This rod links the piston of a 40 mm air cylinder to a coupler on the moving tool plate. Datum: its front end.
- Coupler: a 14 mm socket takes the first 1.5 mm. An M8 screw enters the end by 10.2 mm and draws the two together.
- A 12 mm open wrench, under 5 mm thick, must hold the rod just behind the coupler while that screw is turned.
- At rest the rod bushing starts at 6.5 mm. Bushing and seal are for a 14 mm rod and must never run over a broken surface.
- Piston: a 14 mm socket, 3 mm deep, with its floor at 259.1 mm, then 19 mm of M10 x 1 thread.
- Up to 879 N push and 1.1 kN during braking; no side load.
- Greased, partly exposed to workshop air. 500 a year.

303 stainless turns and threads well and needs no plating where the rod stands in the open. The rod is ground to 13.95 mm for the seal and bushing. Even as a cantilever over its whole 259 mm it would buckle only near 3.14² x 193,000 x 1,860 / (4 x 259²) = 13 kN, so thrust is no concern.

The rear stud is M10 x 1, 16 mm long, and the rod's full shoulder seats on the socket's floor. The weakest section is the stud's 8.6 mm relief: 1,100 / 58 = 19 MPa, with 0.5 mm corner radii against fatigue.

In front, an M8 thread 13 mm deep takes the screw. Two flats, 12 mm across, run back 6.5 mm. The coupler hides 1.5 mm of them, which leaves 5 mm for the wrench, and they end just where the bushing starts at rest, with no margin. Between flat and screw thread the wall is 2 mm, the thinnest place on the rod.

The model, in OpenSCAD:

```openscad
// Piston rod.

$fn = 96;

INCH = 25.4;
BREAK = 0.3;  // edge break
LEAD = 0.5;  // lead-in chamfer
PLAY = 0.05;
M8_D = 8;
M8_DRILL = 6.8;
M10_FINE_D = 10;
STROKE = 9 * INCH;
GAP = 4;  // plate to body, retracted; a pinch point that the machine must guard
RECESS_DEPTH = 13;
THRUST_T = 1;
COUPLER_FLANGE = 5;
COUPLER_SOCKET = 1.5;
ROD_SIZE = 14;
ROD_D = ROD_SIZE - PLAY;
FRONT_WALL = 12;
SPIGOT = 9;
SPEAR_L = 20;
BUMPER_PROUD = 4;
WAIST_L = 5;
COLLAR_L = 5;
PISTON_SOCKET = 3;
STUD_L = 16;
STUD_ROOT = 8.6;
STUD_RELIEF = 3;
STUD_R = 0.5;
ROD_FLATS = 12;
ROD_FLATS_L = 6.5;
ROD_TAP = 13;
ROD_DRILL = 17;
COUPLER_Y = -GAP - RECESS_DEPTH + THRUST_T;
ROD_Y = COUPLER_Y + COUPLER_FLANGE - COUPLER_SOCKET;
COLLAR_Y = FRONT_WALL + WAIST_L;
BARREL_Y = COLLAR_Y + COLLAR_L;
HEAD_END = BARREL_Y + SPIGOT;
PISTON_Y = HEAD_END + BUMPER_PROUD + STROKE;
ROD_L = PISTON_Y - SPEAR_L + PISTON_SOCKET - ROD_Y;
eps = 0.01;

// Points of an arc, clockwise from one angle to another
function arc(centre, r, from, to) =
    [for (a = [from:-10:to]) centre + r * [cos(a), sin(a)]];

// The stud's relief is solid and has round corners
function relief() = concat(
    arc([STUD_ROOT / 2 + STUD_R, ROD_L + STUD_R], STUD_R, 270, 180),
    arc([STUD_ROOT / 2 + STUD_R, ROD_L + STUD_RELIEF - STUD_R], STUD_R, 180, 90)
);

module blank() {
    tip = ROD_L + STUD_L;
    rotate_extrude()
        polygon(concat(
            [
                [0, 0],
                [ROD_D / 2 - LEAD, 0],
                [ROD_D / 2, 2 * LEAD],
                [ROD_D / 2, ROD_L]
            ],
            relief(),
            [
                [M10_FINE_D / 2, ROD_L + STUD_RELIEF],
                [M10_FINE_D / 2, tip - (M10_FINE_D - STUD_ROOT) / 2],
                [STUD_ROOT / 2, tip],
                [0, tip]
            ]
        ));
}

module tapped_hole() {
    translate([0, 0, -eps]) {
        cylinder(h = BREAK + 2 * eps, r1 = M8_D / 2 + BREAK + eps, r2 = M8_D / 2 - eps);
        cylinder(h = ROD_TAP + eps, d = M8_D);
        cylinder(h = ROD_DRILL + eps, d = M8_DRILL);
    }
}

difference() {
    blank();
    tapped_hole();
    // Wrench flats, which hold the rod while the coupler's screw is turned
    for (side = [0, 180])
        rotate([0, 0, side])
            translate([ROD_FLATS / 2, -ROD_D / 2, -eps])
                cube([ROD_D, ROD_D, ROD_FLATS_L + eps]);
}
```
